Inside an aluminium valve bonnet, a turning nut's collar pushes up through a thrust washer, and this ring must hold it down. The datum is a shoulder in the bonnet, with a 32.8 mm pocket below it; the washer, 18 mm inside and 32 mm outside, lies with its top at that level. Above the shoulder is a relief 2.65 mm high, then an M36 × 1.5 thread up to the boss's end at 9 mm. The nut's 17.94 mm journal passes through the middle and must turn freely. A knob covers everything from 10 mm up. The push reaches 3.5 kN, and the ring is tightened to 10 N m from above. It must fix the washer's height exactly, since the collar's 0.2 mm of end play depends on it. 1,200 are made each year.

The end play must not depend on how hard the ring is tightened, so the ring goes down solid on the shoulder and its flat lower face sets the washer's height. Stainless 304, turned from bar, avoids running an aluminium thread in an aluminium one.

The ring is 9 mm long and ends flush with the boss, 1 mm below the knob. It carries M36 × 1.5 over its length, with 1 mm chamfers at both ends to start the thread. The lower chamfer leaves a seat from 32.8 to 34 mm across, about 63 mm². Tightening presses it with about 10 / (0.2 × 0.036) = 1.4 kN, or 22 MPa.

The bore is 18.1 mm, so it clears the journal even if the thread runs slightly out of true. Two blind holes, 3 mm across and 4 mm deep on a 26 mm span, take a pin key from above.

CAD program (CadQuery, mm):

```python
"""Retainer."""

from math import radians, tan
import cadquery as cq

BREAK = 0.5
LEAD_IN = 1
JOURNAL_D = 18
BOSS_TOP = 39
RETAINER_D = 36
RETAINER_AT, RETAINER_BORE = 30, JOURNAL_D + 0.1  # its shoulder in the bonnet; the bore allows for the thread's run-out
RETAINER_L = BOSS_TOP - RETAINER_AT
SPANNER_D, SPANNER_SPAN, SPANNER_DEPTH = 3, 26, 4


def drill_point(d, angle=140):
    return d / 2 / tan(radians(angle / 2))


def drilled(d, depth, angle=140):
    """A blind hole with the drill's point, running down from z = 0."""
    return (
        cq.Workplane("XZ")
        .polyline([(0, 0), (d / 2, 0), (d / 2, -depth), (0, -depth - drill_point(d, angle))])
        .close()
        .revolve(360, (0, 0), (0, 1))
    )


retainer = (
    cq.Workplane("XY")
    .circle(RETAINER_D / 2)
    .extrude(RETAINER_L)
    .edges("%CIRCLE")
    .chamfer(LEAD_IN)
    .faces(">Z")
    .workplane()
    .hole(RETAINER_BORE)
    .edges(cq.selectors.RadiusNthSelector(0))
    .chamfer(BREAK)
)
spanner_hole = drilled(SPANNER_D, SPANNER_DEPTH, 118)
for x in (SPANNER_SPAN / 2, -SPANNER_SPAN / 2):
    retainer = retainer.cut(spanner_hole.translate((x, 0, RETAINER_L)))

result = retainer
```
